At a robot's wrist, a motor beside the axis turns a hollow reducer, and this is the driven gear between them. It stands on a 100 mm flange of the reducer's centre gear, which has a 66 mm register and six M6 threads on an 85 mm circle. From that flange's face, the motor's pinion (32 teeth, module 2, 20°) reaches from 1 mm below to 20 mm above, at 105 mm centres, and the housing's roof lies 27 mm above. The gear runs in grease at up to 1,200 rpm with 53 N m at peak. Yearly need: 150.

With module 2 and 105 mm centres, the pinion's 32 teeth leave 73 for this wheel. Peak load on a tooth is 53 / 0.073 = 730 N, only 20 MPa on width times module.

The pinion already stands level with the flange's face, so a flat ring is enough: 150 mm outside, 66 mm bore, 18 mm thick. It lies wholly within the pinion's length. Six M6 screws go straight through, and their heads end 24 mm up, 3 mm under the roof. Between screw hole and bore 6 mm of steel remain.

The gear is 16MnCr5, hobbed and case-hardened for wear at 1,200 rpm. Its bore is ground afterwards, because hardening distorts the ring and the register must centre the teeth.

The model, in CadQuery:

```python
"""Wrist wheel."""

import math
import cadquery as cq


def polar(radius, angle):
    return radius * math.cos(math.radians(angle)), radius * math.sin(math.radians(angle))


CLEAR = {3: 3.4, 4: 4.5, 5: 5.5, 6: 6.6, 8: 9, 10: 11, 12: 13.5, 16: 17.5, 20: 22}
BACKLASH = 0.2
T_MODULE = 2
T_WHEEL_TEETH = 73
T_GEAR_WIDTH = 18


def tooth_gaps(module, teeth, z0, z1):
    """The gaps of a 20 degree involute gear with a tooth on x."""
    pitch = module * teeth / 2
    base, root, tip = pitch * math.cos(math.radians(20)), pitch - 1.25 * module, pitch + 1.1 * module
    roll = lambda r: math.degrees(math.tan(math.acos(base / r)) - math.acos(base / r))
    half = lambda r: 90 / teeth + math.degrees(BACKLASH / 2 / pitch) - roll(pitch) + roll(r)
    radii = [root + (tip - root) * (k / 5) ** 1.5 for k in range(6)]
    right = [polar(r, -half(r)) for r in radii]
    left = [polar(r, half(r)) for r in radii]
    gap = (
        cq.Workplane("XY", origin=(0, 0, z0))
        .moveTo(*right[0])
        .spline(right[1:], includeCurrent=True)
        .threePointArc((tip, 0), left[-1])
        .spline(left[-2::-1], includeCurrent=True)
        .threePointArc((root, 0), right[0])
        .close()
        .extrude(z1 - z0)
        .val()
    )
    return cq.Workplane("XY").polarArray(0, 180 / teeth, 360, teeth).eachpoint(lambda loc: gap.moved(loc))


wheel = (
    cq.Workplane("XY")
    .circle(T_MODULE * (T_WHEEL_TEETH + 2) / 2)
    .circle(66 / 2)
    .extrude(T_GEAR_WIDTH)
    .edges("%CIRCLE")
    .chamfer(0.5)
    .faces(">Z")
    .workplane(origin=(0, 0, T_GEAR_WIDTH))
    .polarArray(85 / 2, 0, 360, 6)
    .hole(CLEAR[6])
)

result = wheel.cut(tooth_gaps(T_MODULE, T_WHEEL_TEETH, 0, T_GEAR_WIDTH))
```
